Design the shaft that joins a drone motor's turning bell to its bearings and propeller. Heights are from the motor's mounting face.

- Bearings: 4 mm bores, 1.5 to 5.5 mm and 12.5 to 16.5 mm high. The bell must come out by hand for service.
- An O-ring of 1 mm cord on the upper bearing is to be squeezed by a quarter, to take up end play.
- Aluminium bell cap: bore 5.5 mm, from 18.5 to 22 mm, fixed for good.
- Propeller hub: bore 5.03 mm, from 22 to 30 mm, centred by the shaft; above it an M5 lock nut, 7.5 mm high.
- Thrust of 14 N lifts the shaft out of its bearings; something must hold it from below, within a 7 mm hole.
- Up to 26,000 rpm, outdoors, low mass. 1,600 a year.

One stepped shaft does every job, turned and then ground. Titanium grade 2 needs no coating and brings it to about 2.4 g, where steel would weigh 4.2 g. It is softer than hardened steel, so a hard crash may bend it.

The journal is 3.99 mm and slides through both bearings. A 7.5 mm collar starts at 17.25 mm, which leaves 0.75 mm for the O-ring, and ends against the cap's underside. The nut therefore clamps propeller and cap down onto it. Above the collar, a 5.53 mm seat presses into the cap.

The stud is plain to 28 mm, so 6 mm of smooth shank centres the propeller. The M5 thread starts inside the hub, which lets the nut clamp, and ends at 38 mm, just above it.

The foot is tapped M2 for a screw and washer under the lower bearing; 14 N is only about 7 MPa in that screw. A 2.5 mm hole, 19 mm deep from the top, saves 0.4 g.

CAD program (OpenSCAD, mm):

```openscad
// Motor shaft.

$fn = 96;

TUBE_TOP = 16.5;
BEARING_BORE = 4;
BEARING_Z = 1.5;
ROOF_Z = 18.5;
SEAT_Z = 22;
CAP_BORE = 5.5;
PRESS = 0.03;
LEAD_IN = 0.3;
JOURNAL_D = BEARING_BORE - 0.01;  // slides through the inner rings by hand
SHAFT_FOOT = BEARING_Z;
SHAFT_TOP = 38;
STUD_D = 5;
// an O-ring under the shaft's collar takes up the end play and preloads the bearings
CORD_D = 1;
SQUEEZE = 0.25;
COLLAR_D = 7.5;
COLLAR_Z = TUBE_TOP + CORD_D - SQUEEZE;
HOLLOW_D = 2.5;
HOLLOW_H = 19;
KEEPER_THREAD = 5.5;
KEEPER_DRILL = 7;
eps = 0.01;

// A solid of revolution about z from [radius, z] corners.
module turned(profile) {
    rotate_extrude() polygon(profile);
}

// The room of a blind hole from z = 0 upward, with the drill's point and its thread.
module drilled(d, deep, tap_d = 0, tap_deep = 0) {
    mouth = tap_d > 0
        ? [[tap_d / 2, -eps], [tap_d / 2, tap_deep], [d / 2, tap_deep]]
        : [[d / 2, -eps]];
    turned(concat(
        [[0, -eps]],
        mouth,
        [[d / 2, deep], [0, deep + d / 2 / tan(59)]]
    ));
}

journal = JOURNAL_D / 2;
seat = (CAP_BORE + PRESS) / 2;
stud = STUD_D / 2;

difference() {
    turned([
        [0, SHAFT_FOOT],
        [journal - LEAD_IN, SHAFT_FOOT],
        [journal, SHAFT_FOOT + LEAD_IN],
        [journal, COLLAR_Z],
        [COLLAR_D / 2, COLLAR_Z],
        [COLLAR_D / 2, ROOF_Z],
        [seat, ROOF_Z],
        [seat, SEAT_Z - 2 * LEAD_IN],
        [stud, SEAT_Z - LEAD_IN / 2],
        [stud, SHAFT_TOP - 0.5],
        [stud - 0.5, SHAFT_TOP],
        [0, SHAFT_TOP]
    ]);
    translate([0, 0, SHAFT_FOOT])
        drilled(1.6, KEEPER_DRILL, 2, KEEPER_THREAD);
    translate([0, 0, SHAFT_TOP])
        rotate([180, 0, 0])
            drilled(HOLLOW_D, HOLLOW_H);
}
```
